- Joins a propeller to its steel shaft on a toy quadcopter. The propeller must come off with a screwdriver; the adapter stays on.
- Datum: top face of the upper shaft bush, z up.
- Shaft: 1.96 mm, knurled, ending at z 4.9.
- Bush: the adapter may rest on it at standstill, and needs 0.15 mm of air in mid-play.
- Body's hole round it: 5.4 mm, up to z 1.7.
- Propeller: hub from z 2.7; its socket ends at z 9.7, where it is 4.48 mm round with two flats 3.68 apart, and widens downward by 0.55 degrees a side.
- Propeller screw: 1.7 x 5 mm self-tapping, head at z 10.8.
- Torque 6.6 mN m, lift 0.6 N.
- 400,000 a year.

The shaft is a plain pin with no thread or flat, so this piece has to supply both. Acetal moulds accurately, holds a press fit and slides on the bush when the rotor runs down.

Outside, it follows the propeller's socket with 0.04 mm of play: 4.4 mm round and 3.6 mm over the flats at the top, with the same 0.55 degree taper. The flats carry the torque, so the screw only holds the propeller down. A 0.3 mm chamfer helps the hub on.

From below, a 1.88 mm bore takes the knurled shaft until it bottoms 4.75 mm deep, and that sets the 0.15 mm over the bush. From above, a 1.35 mm pilot meets the bore. The screw's point reaches z 5.8, which puts 3.9 mm of the screw in the pilot and stops 0.9 mm short of the steel. At its foot the adapter is under 4.6 mm across and clears the body's hole by 0.4 mm.

CAD program (OpenSCAD, mm):

```openscad
// Propeller adapter. Carries the propeller and its screw; at rest its foot lies on the upper bush.
// The bush's top face, the brief's datum, is at z = 12.7 (BUSH_HIGH) here; the adapter is drawn in mid-play.

$fn = 96;

BUSH_HIGH = 12.7;
END_PLAY = 0.3;
JOURNAL_D = 1.96;
SHAFT_FOOT = -10.4;
SHAFT_L = 28;
SHAFT_TOP = SHAFT_FOOT + SHAFT_L;
KNURL_BORE = JOURNAL_D - 0.08;  // the adapter is pressed on the shaft's knurled end until it bottoms
ADAPTER_D = 4.4;
ADAPTER_FLATS = 3.6;
ADAPTER_FOOT = BUSH_HIGH + END_PLAY / 2;
ADAPTER_TOP = 22.4;
ADAPTER_DRAFT = 0.55;
ADAPTER_CHAMFER = 0.3;  // measured along the drafted side
PILOT_D = 1.35;
HUB_D = 6.4;
SINK = 0.3;
SINK_ANGLE = 60;
eps = 0.01;

function lean(height, draft = ADAPTER_DRAFT) = abs(height) * tan(draft);

// Half of the adapter's upright section, from the axis to a drafted and chamfered side.
module half_section(half_width) {
    drop = ADAPTER_CHAMFER * cos(ADAPTER_DRAFT);
    polygon([
        [0, ADAPTER_FOOT],
        [half_width + lean(ADAPTER_TOP - ADAPTER_FOOT), ADAPTER_FOOT],
        [half_width + lean(drop), ADAPTER_TOP - drop],
        [half_width - ADAPTER_CHAMFER, ADAPTER_TOP],
        [0, ADAPTER_TOP]
    ]);
}

// The adapter's two flats, which drive the propeller.
module adapter_key() {
    intersection() {
        rotate_extrude()
            half_section(ADAPTER_D / 2);
        rotate([90, 0, 0])
            linear_extrude(height = HUB_D, center = true)
                hull() {
                    half_section(ADAPTER_FLATS / 2);
                    mirror([1, 0]) half_section(ADAPTER_FLATS / 2);
                }
    }
}

module knurl_hole() {
    sink_r = KNURL_BORE / 2 + SINK + eps * tan(SINK_ANGLE / 2);
    translate([0, 0, ADAPTER_FOOT - eps]) {
        cylinder(d = KNURL_BORE, h = SHAFT_TOP - ADAPTER_FOOT + eps);
        cylinder(r1 = sink_r, r2 = 0, h = sink_r / tan(SINK_ANGLE / 2));
    }
}

difference() {
    adapter_key();
    knurl_hole();
    cylinder(d = PILOT_D, h = ADAPTER_TOP + eps);
}
```
